The spray pump of our drone hangs below the tank, and needs a carrier; 150 a year.

Datum is midway between two hangers, at the underside of the tank's ledges. The hangers are 102 mm to the left and right. M4 screws with 20 mm washers go up into them. The tank leaves a 20 mm radius free round each hanger's axis.

The pump's foot faces up, 206.5 mm below datum. Seen from the front, its four M4 holes are 34 mm left and 6 mm right of the middle, and 23.5 and 41.5 mm forward. It mounts on rubber bushes with 2 mm flanges that fit 7 mm holes. The tank's outlet fitting reaches 183 mm below datum.

The pump weighs 0.45 kg, with its centre about 80 mm forward of the hangers. A landing gives 13 g. It vibrates, and hoses may drip on it.

The pump hangs far below its two fixings, so a cradle bent from one strip reaches it without joints. 5052 sheet bends well and resists drips once anodised.

The strip is 18 mm wide. Its legs drop 87 mm from the middle, inside the free space round the hangers, and flanges turn outward under the ledges. Their 5.5 mm holes give the M4 screws some play for the tank's tolerance. A tongue reaches forward from the base and carries the pump on four 7 mm holes for the bushes, which keep its vibration off the tank.

At 13 g the pump pulls with 57 N. Just outside the tongue, 25 N at 88 mm bends the strip with 2.2 N m. At 2.66 mm thick that gives about 100 MPa. The pump's forward weight adds 54 MPa of twist, together about 140 MPa against a yield of about 190. A 2 mm sheet would reach about 250 MPa and yield.

The part in CadQuery (millimetres):

```python
"""Pump bracket. z = 0 is the underside of its base, 204.5 mm below the brief's datum; forward is -Y, and left, seen from the front, is -X."""

import cadquery as cq
from math import cos, hypot, radians, sin, tan

ARMS = range(0, 360, 60)
SIDE_ARMS = (0, 180)
FOLD = {a: 78.5 if a in SIDE_ARMS else 91 for a in ARMS}
TUBE_RISE = 22
FOOT_AT = 890
BAR_D = 22
CLEAR = {3: 3.4, 4: 4.5, 5: 5.5}
LOWER_T = 2.28
PIVOT_UP = 15.5
PIVOT_Z = FOOT_AT * sin(radians(FOLD[60])) - TUBE_RISE * cos(radians(FOLD[60])) + BAR_D / 2
DECK = PIVOT_Z - PIVOT_UP  # top of the lower plate
BELLY = DECK - LOWER_T
HANGER_L = 82
TANK_Z = BELLY - HANGER_L
HANGER_R = 133
HANGER_ANGLES = (40, 140, 220, 320)
LEDGE = 26
PUMP_AT = (-14, -12, 543)
PUMP_FOOT = 26
PUMP_SCREWS = [(x, y) for x in (-20, 20) for y in (56, 74)]
BUSH_T = 2
BUSH_HOLE_D = 7
BRACKET_T, BRACKET_BEND, BRACKET_W, BRACKET_FLANGE, BRACKET_LEG, BRACKET_BASE, BRACKET_EDGE = 2.66, 2.7, 18, 110, 87, 50, 8
BRACKET_Z = PUMP_AT[2] + PUMP_FOOT + BUSH_T


def polar(r, angle):
    return r * cos(radians(angle)), r * sin(radians(angle))


HANGERS = [polar(HANGER_R, a) for a in HANGER_ANGLES]
BRACKET_Y, BRACKET_H = HANGERS[0][1], TANK_Z - LEDGE - BRACKET_Z
BRACKET_HOLES = [(PUMP_AT[0] + x, PUMP_AT[1] + y - BRACKET_Y) for x, y in PUMP_SCREWS]

# Corners of the right half of the strip, on the outside and the inside of its bends
HALF_T = BRACKET_T / 2
KNEE_Z = HALF_T + BRACKET_LEG - BRACKET_BASE
MITRE = HALF_T * tan(radians(22.5))
OUTSIDE = [(BRACKET_BASE + MITRE, 0), (BRACKET_LEG + HALF_T, KNEE_Z - MITRE), (BRACKET_LEG - HALF_T, BRACKET_H)]
INSIDE = [(BRACKET_BASE - MITRE, BRACKET_T), (BRACKET_LEG - HALF_T, KNEE_Z + MITRE), (BRACKET_LEG + HALF_T, BRACKET_H - BRACKET_T)]
BRACKET_LINE = [
    OUTSIDE[0],
    OUTSIDE[1],
    INSIDE[2],
    (BRACKET_FLANGE, BRACKET_H - BRACKET_T),
    (BRACKET_FLANGE, BRACKET_H),
    OUTSIDE[2],
    INSIDE[1],
    INSIDE[0],
]


def at_corners(corners):
    """Picks the edges that stand on these corners, left and right."""
    return lambda e: any(hypot(abs(e.Center().x) - x, e.Center().z - z) < 0.01 for x, z in corners)


def bracket_tongue():
    (left, front), (right, back) = min(BRACKET_HOLES), max(BRACKET_HOLES)
    return (
        cq.Workplane("XY")
        .box(right - left + 2 * BRACKET_EDGE, BRACKET_EDGE - front, BRACKET_T, centered=False)
        .translate((left - BRACKET_EDGE, front - BRACKET_EDGE, 0))
        .edges("|Z and <Y")
        .fillet(5)
    )


# A cradle that hangs from the two rear hangers, and carries the pump on its tongue
bracket = (
    cq.Workplane("XZ")
    .polyline(BRACKET_LINE + [(-x, z) for x, z in BRACKET_LINE[::-1]])
    .close()
    .extrude(BRACKET_W / 2, both=True)
    .edges("|Y")
    .filter(at_corners(OUTSIDE))
    .fillet(BRACKET_BEND + BRACKET_T)
    .edges("|Y")
    .filter(at_corners(INSIDE))
    .fillet(BRACKET_BEND)
    .union(bracket_tongue())
)
bracket = (
    bracket.copyWorkplane(cq.Workplane("XY", origin=(0, 0, BRACKET_H)))
    .pushPoints(BRACKET_HOLES)
    .hole(BUSH_HOLE_D)
    .pushPoints([(x, 0) for x, y in HANGERS[:2]])
    .hole(CLEAR[5])
)

result = bracket
```
